- Keeps two ball bearings apart on the output shaft of a geared servo motor.
- Bearings: 30 x 55 x 13 mm, with 1 mm corner radii. The facing sides of their inner rings stand 8 mm apart; those rings are 38 mm across at the shoulder.
- Shaft between them: 30.01 mm.
- Around it: a circlip in the housing, whose lugs reach in to 44.4 mm diameter. The outer rings must stay free of the part.
- Load: a forward pull on the shaft of up to 720 N passes from one inner ring to the other.
- Turns with the shaft, up to 371 r/min, in grease.
- 6,000 a year.

The part only carries 720 N in compression between two inner rings, so a plain sleeve does it. It is turned from mild steel tube and parted off at 8 mm.

The bearings centre themselves on the shaft, so the spacer needs no fit. A 30.2 mm bore slides over the 30.01 mm journal by hand.

The outside is 35 mm. That stays inside the inner rings' 38 mm shoulder and 4.7 mm clear of the circlip's lugs. The bearings' corner radii take the contact out to 32 mm, and 0.3 mm chamfers end it at 34.4 mm. The ring that is left has 125 mm², so the pressure is 720 / 125 = 5.8 MPa. Hardening would add nothing.

The part in CadQuery (millimetres):

```python
"""Inner spacer."""

import cadquery as cq

EDGE = 0.3
OUTPUT_BEARING = (30, 55, 13)  # 6006
OUTPUT_BEARING_XS = (-31, -10)  # the front one locates the shaft, and the rear one floats
OUTPUT_COLLAR_D = 35
CASE_CLIP_X = OUTPUT_BEARING_XS[0] + OUTPUT_BEARING[2]
SPACER_L = OUTPUT_BEARING_XS[1] - CASE_CLIP_X
SLIDE_PLAY = 0.2

result = (
    cq.Workplane("XY")
    .circle(OUTPUT_COLLAR_D / 2)
    .circle((OUTPUT_BEARING[0] + SLIDE_PLAY) / 2)
    .extrude(SPACER_L)
    .edges("%CIRCLE")
    .chamfer(EDGE)
)
```
